A stub aerial has to stand upright on each side of a robot's mast, with its lead hidden from weather and hands. Design one piece for both sides.

Datum is the centre of the lead's 8 mm hole in the mast's flat side; its grommet has an 11 mm flange, 1 mm high. The side reaches 32 mm forward and 26 mm aft of the datum. M3 threads are in the mast 17 mm forward of the datum, 17 mm above and below it. The right side is the mirror image of the left.

The aerial weighs 9 g, has a 14 mm base and an M8 stud 8 mm long, and its lead leaves through the stud. Its axis must be at least 14 mm from the mast. Other screws sit 48 mm above and 54 mm below the datum. 400 a year, outdoors.

Turning a left-hand box over makes a right-hand one, but also turns its aerial end down. So both ends are tapped M8: the upper takes the aerial, the lower a plug. One part number then covers both sides.

The box is milled from solid 6061, tumbled and powder-coated with its threads masked. At 400 a year that avoids a casting tool. The body is 32 × 54 mm and stands 32 mm off the mast, which puts the aerial's axis at 16 mm.

A pocket, 26 × 42 mm and 26 mm deep, opens toward the mast and covers the lead's hole and grommet. The side walls are 3 mm; the ends are 6 mm, to give the M8 stud six millimetres of thread.

A 3 mm flange reaches forward to the two M3 screws, where a driver has free access. The box ends 27 mm above and below the datum, well clear of the other screws.

The model, in CadQuery:

```python
"""Aerial box. Stands on the mast's side (z = 0); tapped at both ends, so that one piece serves left and right.

The origin is 6 mm aft of the centre of the lead's hole, level with it; x points aft, and y up on the left side, down on the right.
"""

import cadquery as cq

CLEAR = {2: 2.4, 3: 3.4, 4: 4.5, 5: 5.5, 6: 6.6}
BOX_L = 32
BOX_W = 32
BOX_H = 54
BOX_SCREW_X = 23
BOX_SCREW_Z = 17
BOX_FLANGE, BOX_END = 3, 6
SIDES = (-1, 1)


def slab(x0, x1, y0, y1, height, radius=2):
    """A block standing on z = 0, with rounded upright edges."""
    return (
        cq.Workplane("XY", origin=((x0 + x1) / 2, (y0 + y1) / 2, 0))
        .rect(x1 - x0, y1 - y0)
        .extrude(height)
        .edges("|Z")
        .fillet(radius)
    )


BOX_SCREWS = [(-BOX_SCREW_X, s * BOX_SCREW_Z) for s in SIDES]

x, y = BOX_L / 2, BOX_H / 2
screw_holes = cq.Workplane("XY").pushPoints(BOX_SCREWS).circle(CLEAR[3] / 2).extrude(BOX_FLANGE)
end_holes = cq.Workplane("XZ", origin=(0, 0, BOX_W / 2)).circle(8 / 2).extrude(y, both=True)

box = (
    slab(-BOX_SCREW_X - 6, x, -y, y, BOX_FLANGE)
    .union(slab(-x, x, -y, y, BOX_W))
    .cut(slab(3 - x, x - 3, BOX_END - y, y - BOX_END, BOX_W - BOX_END, 6))
    .cut(screw_holes)
    .cut(end_holes)
)

result = box
```
